A quarter-turn water valve needs its closing disc, which carries 16 bar when shut and up to 40 Nm from the stem, and should block little of the flow when open. Taking the crossing of pipe and stem axes as datum, it seals in a 77.6 mm rubber band, 10 mm wide with 4.2 mm of rubber behind it, and on two 25 mm rubber flats across the stem at ±36.5 mm, 6.5 mm thick; the pipe's 82.5 mm bore begins at 23 mm. The stem is 14 mm, and a 5 m6 × 28 mm pin crosses it at +25 mm, square to the disc, and must stay reachable for driving out. The foundry's marks need a place on one face, and the yearly quantity is 10,000.

The rim is a 79 mm ball centred on the stem, so it squeezes the band by 0.7 mm all round and turns through it. At the pipe's mouth the ball needs only 2 × √(39.5² − 23²) = 64 mm of bore. The rim is bevelled to a 2.5 mm land with edges rounded to 1.5 mm, which spares the rubber.

A lens, 8 mm thick in the middle, keeps the open disc slim. A 1 mm strip from hub to rim is 28 mm long and 7 mm thick at its root, so 16 bar bends it to about 80 MPa, well within 304.

The 23 mm hub leaves 4.5 mm of wall round the stem. At 75 mm long, its flat ends press 1 mm into the rubber flats. The pin stands 2.5 mm out on each side, and its 4.98 mm hole is reamed together with the stem's.

Investment casting gives the lens, the 5 mm hub blends and two sunk fields for marks. Only rim, hub ends and bores are machined.

The model, in build123d:

```python
"""Disc."""

from build123d import *

LEAD_IN = 0.5
SMALL_R = 1
DISC_D, DISC_T, RIM_T = 79, 8, 4.5
RIM_LAND, RIM_R = 2.5, 1.5  # the rim is bevelled to this land, and both its edges are polished round
HUB_D, HUB_L, HUB_FILLET = 23, 75, 5
FIELD_W, FIELD_FLOOR = 8, 2.3  # sunk fields for the foundry's marks
FIELDS = ((-25, 13), (25, 17))  # place across the disc, height
PIN_L = 28
PIN_Z = 25
PIN_HOLE_D = 4.98  # P7, reamed through hub and stem together: the m6 pin is tight in both and seals its hole
STEM_D = 14


def pin_hole():
    with BuildPart(Plane.XZ) as hole:
        with Locations((0, PIN_Z)):
            Cylinder(PIN_HOLE_D / 2, PIN_L)
    return hole.part


def disc_blank(stock=0, rim_r=RIM_R):
    """A lens with a bevelled, rounded rim, and its hub; stock lies on the rim's land and the hub's ends."""
    ball, tip = DISC_D / 2 + stock, (DISC_D + RIM_LAND) / 2
    with BuildPart() as disc:
        with BuildSketch() as section:
            Polygon((0, -DISC_T / 2), (tip - RIM_T / 2, -RIM_T / 2), (tip, 0), (tip - RIM_T / 2, RIM_T / 2), (0, DISC_T / 2), align=None)
            fillet(section.vertices().group_by(Axis.X)[1], RIM_R)
            Circle(ball, mode=Mode.INTERSECT)
            fillet(section.vertices().filter_by(lambda v: abs(v.Y) > 0.1).group_by(Axis.X)[-1], rim_r)
        revolve(axis=Axis.Y)
        Cylinder(HUB_D / 2, 2 * DISC_D, rotation=(0, 0, 90))
        fillet(disc.edges(Select.NEW), HUB_FILLET)
        Cylinder(DISC_D, HUB_L + 2 * stock, mode=Mode.INTERSECT)
        with BuildSketch(Plane.XZ.offset(FIELD_FLOOR)):
            for x, height in FIELDS:
                with Locations((x, 0)):
                    RectangleRounded(FIELD_W, height, SMALL_R)
        extrude(amount=DISC_T, mode=Mode.SUBTRACT)
    return disc.part


with BuildPart() as disc:
    add(disc_blank())
    Sphere(DISC_D / 2 + 0.03, mode=Mode.INTERSECT)  # trims the ends of the hub's blends
    with Locations(Plane.XY.offset(HUB_L / 2), Plane.YX.offset(HUB_L / 2)):
        CounterSinkHole(STEM_D / 2, STEM_D / 2 + LEAD_IN, HUB_L, 90)
    add(pin_hole(), mode=Mode.SUBTRACT)

result = disc.part
```
